If the turning axis of our welding robot overruns, this pin in the base has to stop it. The base has a vertical lug with a reamed hole, 20 mm across and 45 deep, 167 mm from the turning axis. Take the lug's top as the datum. An M6 cross thread in the lug meets the hole 22.5 below it.

The turning head's underside passes 63 above the datum. A dog hangs from it, with a rubber ring 28 across that spans 48 to 63. The drive can push with 6.2 kN, and the stretched arm at full speed brings an estimated 174 J. The iron base must survive that; the pin needn't. A fresh pin is let in from above, through a 21 mm hole in the head. There is welding spatter about. We need 3,000 a year, plus spares.

The pin is the piece that gives way, so it must bend and not snap. I turn it from S355 and leave it soft.

It is a plain cylinder, 19.98 across to slide into the 20 mm hole, and 106 long: 45 in the lug and 61 above. That leaves 2 mm under the head and 13 mm of overlap with the ring. The push acts about 55 above the lug.

At this thickness S355 yields at 345 MPa, and the section yields right through at 20³/6 × 345 = 460 N·m, or 8.4 kN. That is above the drive's 6.2 kN, although the surface starts to yield near 4.9 kN. At the steel's tensile strength of about 510 MPa the force is 12.4 kN. At a mean of 10.4 kN, 174 J bends the pin by 17 mm if the drive is off. If it still pushes with 6.2 kN, only 4.2 kN is left to brake the arm, and the pin bends by about 41 mm. It then leans by some 43°, and its top laps the ring by only about 3 mm. That is too little to count on, so the controller must cut the drive's power as soon as the axis leaves its range or lags behind its command.

With no shoulder or groove, the pin has no notch of its own at the lug, and the cross screw can bear on it at any angle. Both ends have a 0.3 chamfer to enter the hole. It is blackened against rust.

The part in CadQuery (millimetres):

```python
"""Stop pin, upright. z = 0 is its lower end, 45 below the lug's top."""

import cadquery as cq

SLIP = 0.04

PIN_D = 20
PIN_FREE = 61
PIN_SUNK = 45
BREAK = 0.3  # chamfer at every outside corner, as a lead-in

result = (
    cq.Workplane("XY")
    .circle((PIN_D - SLIP / 2) / 2)
    .extrude(PIN_SUNK + PIN_FREE)
    .faces("<Z or >Z")
    .edges()
    .chamfer(BREAK)
)
```
